- One of two side plates that hold a rover's leg at a chosen slant.
- Datum: the hip screw's axis, y up.
- A frame plate lies flat above, with its underside at y 18.5. The cheek should bear on it.
- A block between the two cheeks has holes for M3 screws at x ±4.75, y 15.
- The leg plate lies against the outside. It turns on the M3 hip screw, and a second M3 screw, 9 mm beyond the hip, sets its angle. Its holes for both are 3.1 mm.
- The leg must point 43° below level toward either end, or straight down.
- The motor's end, carried by the leg, sweeps past 12.6 mm from the axis.
- Load: 122 N across the second screw, shared unevenly by the two side plates.
- Left, right, front and rear should share one part. 4,000 a year.

The cheek is a flat plate loaded at its holes, laser-cut from 3 mm plywood. The index holes leave only 1.45 mm to the rim, and acrylic would be apt to crack there.

The lower end is a half circle of radius 12, which clears the passing motor by 0.6 mm. Above it the plate is 24 mm wide and ends square at y 18.5, so the whole top edge bears on the frame plate and keeps the cheek upright.

Index holes lie on a 9 mm radius at 43°, 90° and 137°, with their opposites and a level pair. The ring is symmetrical, so one part fits every corner.

All holes are 3.1 mm, because the screws work as pins. The play lets the leg move 1.3° each way. If one cheek took the whole load, it would press 122/(3 x 3) = 14 MPa on the wood.

The model, in CadQuery:

```python
"""Hip cheek. The hip screw is at the origin, in a ring of close index holes; the top edge bears on the frame plate above, which squares the cheek.
Hip and index screw cross the open gap as pins, and hold the slant in shear to 1.3 degrees; their nuts are only run up snug, and a nylon patch on the screws' threads keeps them from working loose."""

from math import cos, radians, sin
import cadquery as cq

M3_CLOSE = 3.1
THIN = 3
LEG_W = 24
LEG_ANGLE = 43
INDEX_R, INDEX_ANGLES = 9, (LEG_ANGLE, 90, 180 - LEG_ANGLE)  # the leg slants forward, stands upright, or slants back
HIP_DROP = 18.5
CHEEK_PITCH = 9.5
CHEEK_SCREW_DROP = 3.5
SIDES = (1, -1)
CHEEK_SCREWS = [(s * CHEEK_PITCH / 2, HIP_DROP - CHEEK_SCREW_DROP) for s in SIDES]


def polar(r, angle):
    return r * cos(radians(angle)), r * sin(radians(angle))


cheek = (
    cq.Workplane("XY")
    .moveTo(-LEG_W / 2, 0)
    .threePointArc((0, -LEG_W / 2), (LEG_W / 2, 0))
    .lineTo(LEG_W / 2, HIP_DROP)
    .lineTo(-LEG_W / 2, HIP_DROP)
    .close()
    .extrude(THIN)
    .faces(">Z")
    .workplane(origin=(0, 0, THIN))
    .pushPoints([(0, 0), *CHEEK_SCREWS, *[polar(s * INDEX_R, angle) for angle in (0, *INDEX_ANGLES) for s in SIDES]])
    .hole(M3_CLOSE)
)

result = cheek
```
